- Connects a 15 mm pilot valve to an air cylinder and covers half of its open top. Datum: the cylinder's top face; x, y from its axis.
- Pilot: ISO 15218 face, three ports in line 3.8 mm apart (supply, outlet, exhaust), two M3 × 20 screws 9.7 mm apart through its 15 mm body. Its coil is 17.3 mm high.
- Cylinder: supply at (23.7, −23.7), return at (28.9, −16.9), both 2.5 mm, each sealed by a 2.5 × 1.5 O-ring. M3 threads 8 mm deep at radius 34, at −18° and 40°. A breather at (35, 0) must stay open.
- Exhaust goes down into the cylinder's open top.
- Keep clear: a 21 mm cam moving on the axis, switches up to x = 7.1, M4 screw heads 7 mm across at radius 35, ±60°, and a cap of 77 mm inside, its roof at 31.3 mm.
- 8 bar. 1,500 a year.

The cap's roof leaves 14 mm under the coil, so the block is 13 mm thick. It is milled from 6061 flat bar as a segment of a 76.5 mm disc, cut off at x = 8, with a bay for the cam and two 9 mm scallops for the screw heads.

The pilot's ports don't line up with the cylinder's, so two cross drillings 3.4 mm above the base join them. One runs in from the rim to the supply, the other from the flat side to the return. Each mouth is tapped M3 for a plug. That costs two drillings and needs no tubing.

The pilot's M3 threads are 6 mm deep. Their core holes end 0.85 mm above the cross drillings, so they don't break into the air. The O-ring seats underneath are 1.15 mm deep, a squeeze of 23%. The exhaust port goes straight through, and a 3.4 mm hole continues the breather.

CAD program (OpenSCAD, mm):

```openscad
// Manifold.

$fn = 96;

PITCH = 0.5;  // M3, ISO metric coarse
CORE = 2.5;
CLEAR = 3.4;
SCREW = 3;
BOLT_R = 35;
BOLT_ANGLES = [60, 120, 240, 300];
AIR_ANGLE = -45;
FEED_D = 2.5;  // up the wall to the pilot, and down again
FEED_R = 33.5;
CAM_D = 21;
STANDOFF_R = 34;
POST_GAP = CAM_D + 2;
MANIFOLD_D = 76.5;
MANIFOLD_X = 8;
MANIFOLD_T = 13;
SCALLOP_W = 9;
MANIFOLD_ANGLES = [-18, 40];
FEED_SEAT_D = 5.7;
FEED_SEAT = 1.15;
CROSS_Z = 3.4;
PLUG_TAP = 5;
// ISO 15218 face of a 15 mm pilot
PILOT_PORT = 1.6;
PILOT_PITCH = 3.8;
PILOT_SCREWS = 9.7;
PILOT_OFFSET = 1.4;
PILOT_R = 29.3;  // axis to its supply port
PILOT_TAP = 6;  // depth for its screws
eps = 0.01;

function polar(radius, a) = [radius * cos(a), radius * sin(a)];

MANIFOLD_SCREWS = [for (a = MANIFOLD_ANGLES) polar(STANDOFF_R, a)];
SUPPLY = polar(FEED_R, AIR_ANGLE);
PILOT_IN = polar(PILOT_R, AIR_ANGLE);
PILOT_OUT = PILOT_IN + [0, PILOT_PITCH];
PILOT_EXHAUST = PILOT_IN + [0, 2 * PILOT_PITCH];
PILOT_HOLES = [for (side = [1, -1]) [side * PILOT_SCREWS / 2, -PILOT_OFFSET]];
DRIVE = [sqrt(pow(FEED_R, 2) - pow(PILOT_OUT[1], 2)), PILOT_OUT[1]];

// How deep the core hole of a blind thread goes.
function drilled(depth) = depth + 3 * PITCH;

// Down from the origin, open at the top.
module hole(d, depth) {
    translate([0, 0, -depth]) cylinder(d = d, h = depth + eps);
}

module counterbore(d, seat_d, seat, depth) {
    hole(d, depth);
    hole(seat_d, seat);
}

module tapped(depth) {
    hole(SCREW, depth);
    hole(CORE, drilled(depth));
}

module manifold_plan() {
    difference() {
        intersection() {
            circle(d = MANIFOLD_D, $fn = 256);
            translate([MANIFOLD_X, -MANIFOLD_D / 2]) square(MANIFOLD_D);
        }
        circle(d = POST_GAP);
        for (a = BOLT_ANGLES)
            rotate(a) hull()
                for (r = [BOLT_R, MANIFOLD_D - BOLT_R])
                    translate([r, 0]) circle(d = SCALLOP_W);
    }
}

module manifold() {
    difference() {
        linear_extrude(MANIFOLD_T) manifold_plan();

        // screws and vent
        for (p = concat(MANIFOLD_SCREWS, [[BOLT_R, 0]]))
            translate([p[0], p[1], MANIFOLD_T]) hole(CLEAR, MANIFOLD_T + eps);

        for (p = [SUPPLY, DRIVE])
            translate(p) rotate([180, 0, 0])
                counterbore(FEED_D, FEED_SEAT_D, FEED_SEAT, CROSS_Z + FEED_D);

        translate([0, 0, MANIFOLD_T]) {
            for (p = [PILOT_IN, PILOT_OUT])
                translate(p) hole(PILOT_PORT, MANIFOLD_T - CROSS_Z);
            // spent air fills the room over the piston, so that no dust is drawn in
            translate(PILOT_EXHAUST) hole(PILOT_PORT, MANIFOLD_T + eps);
            for (p = PILOT_HOLES)
                translate(PILOT_OUT + p) tapped(PILOT_TAP);
        }

        // cross holes, plugged at their mouths
        rotate(AIR_ANGLE) translate([MANIFOLD_D / 2, 0, CROSS_Z]) rotate([0, 90, 0])
            counterbore(CORE, SCREW, PLUG_TAP, MANIFOLD_D / 2 - PILOT_R + 1);
        translate([MANIFOLD_X, DRIVE[1], CROSS_Z]) rotate([0, -90, 0])
            counterbore(CORE, SCREW, PLUG_TAP, DRIVE[0] - MANIFOLD_X + 0.5);
    }
}

manifold();
```
